Background: a robot's litter rake swings up behind its body. The rake's beam and springs need a cover against falling dirt and curious birds.

Datum: the rake's pivot at the middle; y rearward, z up, rake lowered.

- The beam is 492 mm wide. Its flat top is at z = 54.2, from y = 105 to 136, with four holes for M5 at x = ±70 and ±180, y = 124.
- Bonded studs with bases 20 mm across and 1.2 mm thick are available.
- The springs reach back to y = 143. Below z = 30 the tines swing rearward by up to 40 degrees.
- The arms run from the pivot to the beam at |x| = 177 to 180, up to z = 31.
- The rake rises 58 degrees. The body's tail must stay clear: its top is at z = 56, its rear at y = 46 outside |x| = 116 and at y = 75 within |x| = 90. The tail is 348 mm wide and its top edge has a 7 mm radius.
- Outdoor light, ammonia, hosing. 150 a year, without injection moulding.

The cover carries no load, so a thin shell is enough. I vacuum form it from ASA, which stands up to sunlight, in a hollow tool and rout the edges. The 5 mm sheet thins to about 2.6 mm. The sides have 3 degrees of draft and the top edge a 6 mm radius.

The top is at z = 58. Less the wall and the studs' bases, this lands on the beam at 54.2. It is 518 mm wide, so it encloses the beam's ends.

The front follows the tail's step: its edge is at y = 59 on the outside and at y = 88 in the middle. In front of the beam only a short lip above z = 46 remains between the sides. It swings over the tail with at least 5 mm to spare and leaves the arms free.

At the sides the hem drops to z = 6 beside the beam. At the rear it rises to z = 38, so the tines can lean back under it.

CAD program (CadQuery, mm):

```python
"""Tool cover."""

import cadquery as cq

COVER_WALL = 2.6
COVER_TOP, COVER_DRAFT, COVER_EDGE = 58, 3, 6
COVER_PLAN = [(90, 86, 12), (116, 57, 12), (192, 57, 30), (259, 97, 14), (259, 151, 12)]
COVER_HEM = [(50, 28), (64, 28), (96, 6), (118, 6), (138, 38), (160, 38)]  # seen from the side: y, z
COVER_LIP, COVER_LIP_HALF, COVER_LIP_Y = 46, 184, 105  # the short lip that swings over the body's tail


def both_sides(half):
    """The whole of an outline that is symmetric about the zero of its first axis."""
    return [*half, *((-p[0], *p[1:]) for p in reversed(half) if p[0])]


def rounded(corners):
    """A closed wire within corners (u, v, radius)."""
    face = cq.Face.makeFromWires(cq.Wire.makePolygon([cq.Vector(u, v, 0) for u, v, _ in corners], close=True))
    for u, v, radius in corners:
        corner = min(face.Vertices(), key=lambda p: (p.Center() - cq.Vector(u, v, 0)).Length)
        face = face.fillet2D(radius, [corner])
    return face.outerWire()


def drafted_tray(plan, low, top, draft, edge, inset):
    """A drafted body on a plan, with a rounded top edge, made smaller all round by inset."""
    outline = rounded(both_sides(plan))
    if inset:
        outline = outline.offset2D(-inset)[0]
    return (
        cq.Workplane("XY", origin=(0, 0, low))
        .add(outline.translate(cq.Vector(0, 0, low)))
        .toPending()
        .extrude(top - inset - low, taper=draft)
        .faces(">Z")
        .edges()
        .fillet(edge - inset)
    )


def cover_body(inset=0.0):
    return drafted_tray(COVER_PLAN, 4, COVER_TOP, COVER_DRAFT, COVER_EDGE, inset)


hem = (
    cq.Workplane("YZ")
    .polyline([*COVER_HEM, (COVER_HEM[-1][0], 0), (COVER_HEM[0][0], 0)])
    .close()
    .extrude(300, both=True)
)
lip = cq.Workplane("XY").box(2 * COVER_LIP_HALF, COVER_LIP_Y, COVER_LIP, centered=(True, False, False))

result = cover_body().cut(cover_body(COVER_WALL)).cut(hem).cut(lip)
```
